Behind the dust cap of a wheel hub, a seal keeps grease in the bearing; the cap keeps the weather out. It turns with the hub, up to 1,800 rpm, from -40 to 120 °C. Depths count inward from the plane where its back must lie. The hub's seat is 52.5 mm across down to 4.5 mm, then opens at 45°; ahead of it a taper leads in from 53 mm. The standing inner ring has a ground land 45 mm across from 0.9 to 4.9 mm, then climbs to a 50.5 mm shoulder at 5.6 mm. The seal goes round a phosphated steel core of 0.61 mm sheet: a disc at 0.85 mm with a 48 mm bore, and a wall 51.1 mm across outside that reaches to 3.95 mm. It is pushed home by its back. We make 200,000 a year.

With the cap in front, one lip is enough, and it can run straight on the ground land. The rubber is nitrile, vulcanised onto the phosphated core.

The lip is 0.9 mm thick and leans inward, toward the grease that it holds back. Its edge is moulded 0.35 mm a side into the land, at 2.45 mm depth, near the middle of the ground length.

Round the core the cover is 52.8 mm across and 0.85 mm thick, so the seat squeezes it by 0.15 / 0.85 = 18% and closes the leak path there. Its inner end tapers by 0.4 mm over 0.8 mm to enter the seat. The back is flat and 0.85 mm thick, a plain face for the press tool.

The rubber ends at 4.8 mm, which leaves about 0.7 mm to the ring's shoulder. The inside of the core's wall stays bare, so the mould can centre the core on steel.

The model, in FreeCAD:

```python
"""Outboard seal. Z points inward and counts from the outer face of the core's disc, 0.85 mm inward of the seal's back."""

import math

import FreeCAD as App
import Part
from FreeCAD import Vector

OUT_SEAT_R = 26.25
OUT_LAND_R = 22.5
SHEET, BEND = 0.61, 0.7  # thickness and inside radius
COVER, SQUEEZE = 0.85, 0.15  # rubber round the core, and how far the hub's seat squeezes it
SEAL_LEAD_W, SEAL_LEAD_H = 0.4, 0.8  # lead-in of that rubber
OUT_CASE_H, OUT_CASE_BORE_R = 3.1, 24
LIP_T = 0.9
LIP_RAKE = 0.2  # cuts its end back to an edge that is steep toward what it holds back
OUT_LIP_Z = 1.6
OUT_BITE = 0.35
MID = SHEET / 2
OUT_WALL_R = OUT_SEAT_R + SQUEEZE - COVER - MID


def lip(root, edge, side):
    """A lip as moulded: the root of its flank, its sealing edge, and its back at the tip and at the root. Fitted, it bends aside."""
    root, edge = Vector(root[0], 0, root[1]), Vector(edge[0], 0, edge[1])
    along = (edge - root).normalize()
    back = Vector(-side * along.z, 0, side * along.x) * LIP_T
    return [root, edge, edge + back - along * LIP_RAKE, root + back]


OUT_LIP = lip((OUT_CASE_BORE_R - COVER, SHEET), (OUT_LAND_R - OUT_BITE, OUT_LIP_Z), -1)

cover_r, top = OUT_SEAT_R + SQUEEZE, OUT_CASE_H + COVER
start = Vector(OUT_CASE_BORE_R - COVER, 0, -COVER)

# round the outside of the sheet case
bend_r = SHEET + BEND
bend_start = Vector(OUT_WALL_R + MID, 0, bend_r)
bend_end = Vector(OUT_WALL_R - MID - BEND, 0, 0)
bend_mid = Vector(
    bend_end.x + bend_r * math.cos(math.pi / 4),
    0,
    bend_r - bend_r * math.sin(math.pi / 4),
)

outside = Part.makePolygon([
    start,
    Vector(cover_r, 0, -COVER),
    Vector(cover_r, 0, top - SEAL_LEAD_H),
    Vector(cover_r - SEAL_LEAD_W, 0, top),
    Vector(OUT_WALL_R - MID, 0, top),
    Vector(OUT_WALL_R - MID, 0, OUT_CASE_H),
    Vector(OUT_WALL_R + MID, 0, OUT_CASE_H),
    bend_start,
])
bend = Part.Arc(bend_start, bend_mid, bend_end).toShape()
inside = Part.makePolygon([
    bend_end,
    Vector(OUT_CASE_BORE_R, 0, 0),
    Vector(OUT_CASE_BORE_R, 0, SHEET),
    # the lip, from its back to the root of its flank
    OUT_LIP[3],
    OUT_LIP[2],
    OUT_LIP[1],
    OUT_LIP[0],
    start,
])

profile = Part.Face(Part.Wire(outside.Edges + [bend] + inside.Edges))
seal = profile.revolve(Vector(0, 0, 0), Vector(0, 0, 1), 360)

result = seal
Part.show(result)
```
